In each arm of a small quadcopter, this gear takes the drive from a motor that lies flat to an upright rotor. Datum: the motor's axis, with distances along it measured from the rotor's axis, mm.

- Motor shaft: 1.0 across, knurled, ending 4.5 from the rotor's axis. The motor's nose is at 10.
- Mating gear: a crown wheel in greased acetal, 25 teeth, module 0.4, pressure angle 20°, teeth 4.5 to 5.6 from the rotor's axis. Its pitch plane lies 1.8 from the motor's axis, tooth tips at 1.45 and roots at 2.3.
- Ratio: 25 to 9.
- Torque: 1.67 mN m for a moment. Speed: up to 65,000 rpm.
- Small bores come out within +0.03/−0.04.
- 800,000 a year.

The ratio gives nine teeth and a pitch radius of 1.8 mm. I hold the addendum to 0.9 of the module, so the tips reach 2.16 mm and clear the wheel's roots by 0.14 mm. The tooth roots lie at 1.3 mm, which clears the wheel's tips by 0.15 mm.

PA6 runs well against acetal with grease, better than acetal on itself, and it moulds these teeth without cutting. The peak torque puts 1.67/1.8 = 0.93 N on a tooth. At its 0.49 mm root, over the wheel's 1.1 mm face, that bends it to about 18 MPa.

The gear is 2.4 mm long, more than twice the wheel's face, because the press fit needs the length. The bore is 0.95 mm, with a cone at one end to start it on the shaft, and the gear is pressed on until flush with the shaft's end. A bore of 0.97 mm can come out at 1.00 mm, where the press falls to nothing and the knurl has no bite, so the gear would slip there and miss the 1.67 mN m. The 0.95 mm leaves a press of 0.02 to 0.09 mm. The tightest stretches the bore by a tenth, which moist PA6 bears. The loosest, at a modulus of 1 GPa and a friction of 0.2, holds some 7 mN m when new, and still over 1.67 when creep has taken two thirds. That limit needs a torque test.

The model, in build123d:

```python
"""Pinion. z runs along the motor's axis toward the rotor; z = 0 is the end toward the motor, 6.9 from the rotor's axis."""

import math
from functools import cache
from build123d import *

MOTOR_SHAFT_D = 1
MODULE = 0.4
PINION_TEETH = 9
PRESSURE_ANGLE = 20
ADDENDUM = 0.9
DEDENDUM = 1.25
PINION_L = 2.4
PRESS = 0.05  # the bore is this much under the shaft, which is knurled too; the largest bore still leaves 0.02
ON_BASE = (Align.CENTER, Align.CENTER, Align.MIN)


def sin(angle):
    return math.sin(math.radians(angle))


def cos(angle):
    return math.cos(math.radians(angle))


def polar(r, angle):
    return Vector(r * cos(angle), r * sin(angle))


PINION_R = MODULE * PINION_TEETH / 2
PINION_BASE = PINION_R * cos(PRESSURE_ANGLE)


def pinion_half_angle(r):
    """Half of the angle that a pinion tooth fills at radius r, in radians."""
    involute = lambda a: math.tan(a) - a
    return math.pi / 2 / PINION_TEETH + involute(math.radians(PRESSURE_ANGLE)) - involute(math.acos(min(PINION_BASE / r, 1)))


@cache
def make_pinion():
    root, tip = PINION_R - MODULE * DEDENDUM, PINION_R + MODULE * ADDENDUM
    radii = [PINION_BASE + (tip - PINION_BASE) * k / 4 for k in range(5)]
    flank = [polar(r, math.degrees(pinion_half_angle(r))) for r in radii]
    foot = flank[0] * ((root - 0.1) / PINION_BASE)
    with BuildSketch() as tooth:
        with BuildLine():
            Line(foot, flank[0])
            Spline(*flank)
            mirror(about=Plane.XZ)
            ThreePointArc(flank[-1], (tip, 0), (flank[-1].X, -flank[-1].Y))
            Line(foot, (foot.X, -foot.Y))
        make_face()
    with BuildPart() as pinion:
        with BuildSketch():
            Circle(root)
            with PolarLocations(0, PINION_TEETH):
                add(tooth.sketch)
            Circle((MOTOR_SHAFT_D - PRESS) / 2, mode=Mode.SUBTRACT)
        extrude(amount=PINION_L)
        Cone(MOTOR_SHAFT_D / 2 + 0.15, MOTOR_SHAFT_D / 2 - 0.1, 0.35, align=ON_BASE, mode=Mode.SUBTRACT)
    return pinion.part


result = make_pinion()
```
